Heights are from the tube's tip.

- Job: catch 15 mL of filtrate below 45 mm, show 5 to 15 mL in steps of 2.5, and carry a hanging insert in a centrifuge.
- Rotor: holes of 30.2 to 31 mm with a conical seat.
- Insert: its flange, 28.2 mm across, rests at 112.7 mm. Below it a cone narrows from 26.1 to 25.1 mm over 0.83 mm. The body then tapers 0.5 degrees a side to its foot at 45.2 mm and needs 0.2 mm of clearance all round.
- Cap: right-hand thread 30 x 2.5, two starts, round, 0.85 mm deep, from 105 to 111.5 mm. Used without the insert, its 28.5 mm crests come down to 101 mm and its foam liner seals on the tube's rim.
- Load: 630 N from the insert, rated 1,100 N; filtrate at 4,000 x g swinging or 5,000 x g at a fixed angle, 180 mm radius.
- Water, buffers, 70% ethanol; 0 to 40 °C.
- 500,000 a year.

The user reads the filtrate through the wall, so the tube is clear medical PP, injection moulded with its gate at the tip.

The cap's crests set the barrel: 28.2 mm under the thread passes 28.5 mm. It drafts to 27.4 mm at the foot, and a 16 mm cone with a 5 mm flat tip sits in the rotor.

The bore is 25.5 mm at the rim and tapers 0.5 degrees a side for the core. The wall therefore grows from 1.35 mm at the rim to 1.8 mm at the barrel's foot, toward the gate. With 15 mL in a swinging bucket, the pressure there is about 0.9 MPa, and 0.9 × 11.9 / 1.8 gives 6 MPa of hoop stress.

The rim is flat, with a lead-in 0.3 mm wide and 0.5 mm high that matches the insert's cone. Both carry load: 630 N on 114 mm² is 5.5 MPa, and the rated load gives 9.7.

Ticks 0.2 mm deep stand where the inside holds each volume. Bare ticks don't tell the user which volume each one means, so 5, 10 and 15 stand to the right of the long ticks, 3 mm high and 0.2 mm deep.

The part in CadQuery (millimetres):

```python
"""Tube."""

from math import asin, degrees, radians, tan
import cadquery as cq

LENGTH = 118.8
DRAFT = 0.5
SLOPE = tan(radians(DRAFT))
LEAD_H, LEAD_W = 0.5, 0.3  # lead-in of mouths and neck
ROOF = 1.4
ROOF_Z = LENGTH - ROOF
LINER_T = 1
LINER_SQUEEZE = 0.3  # of the cap's liner, which seals on the insert's flange, or on the tube's rim once the insert is out
TOP_Z = ROOF_Z - LINER_T + LINER_SQUEEZE
BARREL_TOP_D, BARREL_FOOT_D = 28.2, 27.4  # drafted
CONE_H, TIP_D, CONE_WALL = 16, 6, 1.5
TIP_ROUND, KNEE_ROUND = 0.8, 2
FLANGE_H, BORE_D, LIP_H = 4, 25.5, 1.2  # the insert's flange stands over a plain lip, clear of the thread
RIM_Z = TOP_Z - FLANGE_H
THREAD_D, PITCH, STARTS, TURNS = 30, 2.5, 2, 1.3  # right hand
THREAD_LEAD = STARTS * PITCH
NECK_THREAD_TOP = RIM_Z - LIP_H
THREAD_Z = NECK_THREAD_TOP - TURNS * THREAD_LEAD
TICK_DEPTH = 0.2
LONG = [(-4.1, 0.6)]
SHORT = [(-4.1, -1.7)]
TUBE_SCALE = {5: (21.3, LONG), 7.5: (26.9, SHORT), 10: (32.4, LONG), 12.5: (37.8, SHORT), 15: (43.2, LONG)}
FIGURE_H, FIGURE_GAP = 3, 0.8  # the gap follows the tick and each digit
# Outlines of the digits, with strokes as wide as a tick; the second one of the 0 is its hole
FIGURES = {
    "0": [[(0, 0), (1.8, 0), (1.8, FIGURE_H), (0, FIGURE_H)], [(0.4, 0.4), (1.4, 0.4), (1.4, 2.6), (0.4, 2.6)]],
    "1": [[(0, 0), (0.4, 0), (0.4, FIGURE_H), (0, FIGURE_H)]],
    "5": [[(0, 0), (1.8, 0), (1.8, 1.7), (0.4, 1.7), (0.4, 2.6), (1.8, 2.6), (1.8, FIGURE_H), (0, FIGURE_H),
           (0, 1.3), (1.4, 1.3), (1.4, 0.4), (0, 0.4)]],
}


def barrel_r(z):
    return (BARREL_FOOT_D + (BARREL_TOP_D - BARREL_FOOT_D) * (z - CONE_H) / (THREAD_Z - LEAD_H - CONE_H)) / 2


def bore_r(z):
    return BORE_D / 2 - (RIM_Z - LEAD_H - z) * SLOPE


def ticks(marks, radius_at):
    """The V-grooves of one scale, on the front."""
    grooves = cq.Workplane()
    for z, dashes in marks.values():
        r = radius_at(z)
        for dash in dashes:
            start, end = (degrees(asin(x / r)) for x in dash)
            groove = (
                cq.Workplane("XZ")
                .moveTo(r + TICK_DEPTH, z)
                .polygon(4, 4 * TICK_DEPTH)
                .revolve(end - start, (0, 0, 0), (0, 1, 0))
                .rotate((0, 0, 0), (0, 0, 1), start - 90)
            )
            grooves.add(groove)
    return grooves


def figures(marks, radius_at):
    """The volumes to the right of the long ticks, as deep as the ticks."""
    engraving = cq.Workplane()
    for ml, (z, dashes) in marks.items():
        if dashes != LONG:
            continue
        r = radius_at(z)
        x = LONG[0][1] + FIGURE_GAP
        number = cq.Workplane("XZ")
        for digit in str(ml):
            for outline in FIGURES[digit]:
                number = number.polyline([(x + across, z - FIGURE_H / 2 + up) for across, up in outline]).close()
            x += max(FIGURES[digit][0])[0] + FIGURE_GAP
        core = cq.Workplane().circle(r - TICK_DEPTH).extrude(LENGTH)
        engraving.add(number.extrude(r + 1).cut(core))
    return engraving


cone = cq.Vector((BARREL_FOOT_D - TIP_D) / 2, CONE_H).normalized()
floor_r = TIP_D / 2 + CONE_WALL * (cone.x - 1) / cone.y
knee_z = CONE_WALL + (bore_r(CONE_H) - floor_r) * cone.y / cone.x
section = (
    cq.Sketch()
    .polygon([
        (0, 0), (TIP_D / 2, 0), (BARREL_FOOT_D / 2, CONE_H), (BARREL_TOP_D / 2, THREAD_Z - LEAD_H),
        (THREAD_D / 2, THREAD_Z), (THREAD_D / 2, NECK_THREAD_TOP),  # thread
        (BARREL_TOP_D / 2, NECK_THREAD_TOP + LEAD_H), (BARREL_TOP_D / 2, RIM_Z),  # lip
        (BORE_D / 2 + LEAD_W, RIM_Z), (BORE_D / 2, RIM_Z - LEAD_H),  # the insert's seat
        (bore_r(knee_z), knee_z), (floor_r, CONE_WALL), (0, CONE_WALL), (0, 0),
    ])
    .vertices(cq.selectors.BoxSelector((1, -1, -1), (THREAD_D, CONE_H / 2, 1)))
    .fillet(TIP_ROUND)
    .reset()
    .vertices(cq.selectors.BoxSelector((1, CONE_H / 2, -1), (THREAD_D, RIM_Z / 2, 1)))
    .fillet(KNEE_ROUND)
    .reset()
)
tube = (
    cq.Workplane("XZ")
    .placeSketch(section)
    .revolve(360, (0, 0, 0), (0, 1, 0))
    .cut(ticks(TUBE_SCALE, barrel_r))
    .cut(figures(TUBE_SCALE, barrel_r))
)

result = tube
```
